- First gear of a small servo's reduction, fixed on the motor's shaft for life.
- Datum: the motor's front face. The shaft is 1 mm, knurled, and ends at 2.05 mm. The motor's boss reaches 0.7 mm.
- It drives a nylon wheel of 37 teeth, module 0.3, 20°, profile shift −0.55, on a centre distance of 6.6 mm. The wheel's face lies from 1.15 to 1.95 mm.
- A ceiling stands at 2.2 mm. The motor is fitted with the pinion on, through a 4.04 mm hole.
- The mesh should give about 5.3:1.
- Stall torque is 2 mN·m, free speed 20,000 rpm; greased.
- 200,000 a year.

Thirty-seven teeth at 5.3:1 ask for a pinion of seven. At module 0.3 its root circle is only 1.65 mm across, and a 0.95 mm bore leaves 0.35 mm of wall. Plastic that thin would relax on a press fit, so I use brass: drilled, turned and parted from rod, then hobbed.

The bore is 0.05 mm under the shaft, and the knurl bites into it. The tooth force is small, 2 / 1.05 = 1.9 N.

Seven teeth would be badly undercut at 20°. A profile shift of 0.5 removes most of that, and the addendum is cut to 0.85 module. The tips come to 2.9 mm, which passes the hole easily.

It is 1.2 mm long and sits from 0.85 to 2.05 mm, so it overlaps the wheel at both ends while clearing boss and ceiling by 0.15 mm.

The part in CadQuery (millimetres):

```python
"""Motor pinion. Its lower end lies on z = 0, which is 0.85 mm above the motor's front face; z points away from the motor."""

import math
import cadquery as cq

MODULES, PRESSURE_ANGLES = (0.3, 0.3, 0.4, 0.5), (20, 20, 25, 25)
PINION_ADDENDUM, WHEEL_ADDENDUM, TIP_CLEARANCE = 0.85, 1, 0.25  # in modules
BACKLASH = (0.02, 0.02, 0.02, 0.025)
PINION_TEETH, PINION_SHIFTS = (7, 9, 8, 9), (0.5, 0.45, 0.38, 0.3)
MOTOR_PINION_L = 1.2
MOTOR_PINION_BORE = 0.95


def gear_outline(stage, teeth, shift, addendum, dedendum, turn=0.0):
    """An involute spur gear with round roots; its first tooth stands turn degrees from +x."""
    module, angle = MODULES[stage], math.radians(PRESSURE_ANGLES[stage])
    pitch = module * teeth / 2
    base, root, tip = pitch * math.cos(angle), pitch - module * (dedendum - shift), pitch + module * (addendum + shift)
    foot = root + module / 4
    start = max(foot, base)

    def flank(r, side, middle):
        roll = math.acos(min(base / r, 1))
        half = (math.pi / 2 + 2 * shift * math.tan(angle) - BACKLASH[stage] / module) / teeth + math.tan(angle) - angle - math.tan(roll) + roll
        direction = math.radians(middle) + side * half
        return r * math.cos(direction), r * math.sin(direction)

    radii, step = [start + (tip - start) * (k / 4) ** 1.5 for k in range(5)], 360 / teeth
    gear = cq.Workplane("XY").moveTo(*flank(foot, -1, turn))
    for middle in (turn + k * step for k in range(teeth)):
        if foot < start:
            gear = gear.lineTo(*flank(start, -1, middle))
        gear = (
            gear.spline([flank(r, -1, middle) for r in radii[1:]], includeCurrent=True)
            .threePointArc(flank(tip, 0, middle), flank(tip, 1, middle))
            .spline([flank(r, 1, middle) for r in radii[-2::-1]], includeCurrent=True)
        )
        if foot < start:
            gear = gear.lineTo(*flank(foot, 1, middle))
        gear = gear.threePointArc(flank(root, 0, middle + step / 2), flank(foot, -1, middle + step))
    return gear.close()


def pinion_outline(stage):
    return gear_outline(stage, PINION_TEETH[stage], PINION_SHIFTS[stage], PINION_ADDENDUM, WHEEL_ADDENDUM + TIP_CLEARANCE)


result = (
    pinion_outline(0)
    .extrude(MOTOR_PINION_L)
    .faces(">Z")
    .workplane(origin=(0, 0, 0))
    .hole(MOTOR_PINION_BORE)
)
```
